A vacuum elbow needs a long leg to reach past nearby equipment, and this part provides that reach. We make 300 elbows a year with one in each.

Measure from the plane where it meets the bend. There it joins edge to edge with a round end 101.2 mm outside and 97.4 mm inside, and the bend offers no straight length for joining equipment to grip. The other end bottoms in a flange socket 102.2 mm across and 5.5 mm deep, with a 0.4 mm radius at its floor and a 97.4 mm bore beyond. The flange's sealing face lies 6.5 mm past the socket floor, and must be 223 to 303 mm from the datum plane.

Both joints must hold high vacuum. The part sees 1 bar from outside, 85 N·m of bending, baking at 150 °C, and wiping with alcohol.

Stock 4 inch tube in 304 does this job: 101.6 mm outside with a 2.1 mm wall gives the 97.4 mm bore of both neighbours. It is sawn and faced square to 254 mm, which puts the sealing face at 260.5 mm, near the middle of the range.

At the bend, the outside is skimmed to 101.2 mm for 2 mm. This cleans up tube at the bottom of its ±0.38 mm tolerance and leaves a 1.9 mm edge for a TIG butt weld without filler. The weld head clamps on this tube, since the bend has no straight.

The socket end keeps its stock diameter, with 0.6 mm of play. A 0.3 mm chamfer clears the radius at the socket floor, so the tube seats fully.

Strength is ample. At the 1.9 mm edge, 85 N·m gives about 6 MPa, and a long tube of that wall buckles at about 28 bar.

The model, in OpenSCAD:

```openscad
// Extension. The butt end lies on z = 0.

$fn = 360;

TUBE_D = 101.6;
WALL = 2.1;
BORE = TUBE_D - 2 * WALL;
EXTENSION_L = 254;
END_D = TUBE_D - 0.4;  // cleans up stock tube, +-0.38
SEAM_W = 4;  // band of the butt weld, half on each piece, drawn before the bead covers it
EDGE_BREAK = 0.3;

module extension() {
    rotate_extrude()
        polygon([
            [BORE / 2, 0],
            [END_D / 2, 0],
            [END_D / 2, SEAM_W / 2],
            [TUBE_D / 2, SEAM_W / 2],
            [TUBE_D / 2, EXTENSION_L - EDGE_BREAK],
            [TUBE_D / 2 - EDGE_BREAK, EXTENSION_L],
            [BORE / 2, EXTENSION_L]
        ]);
}

extension();
```
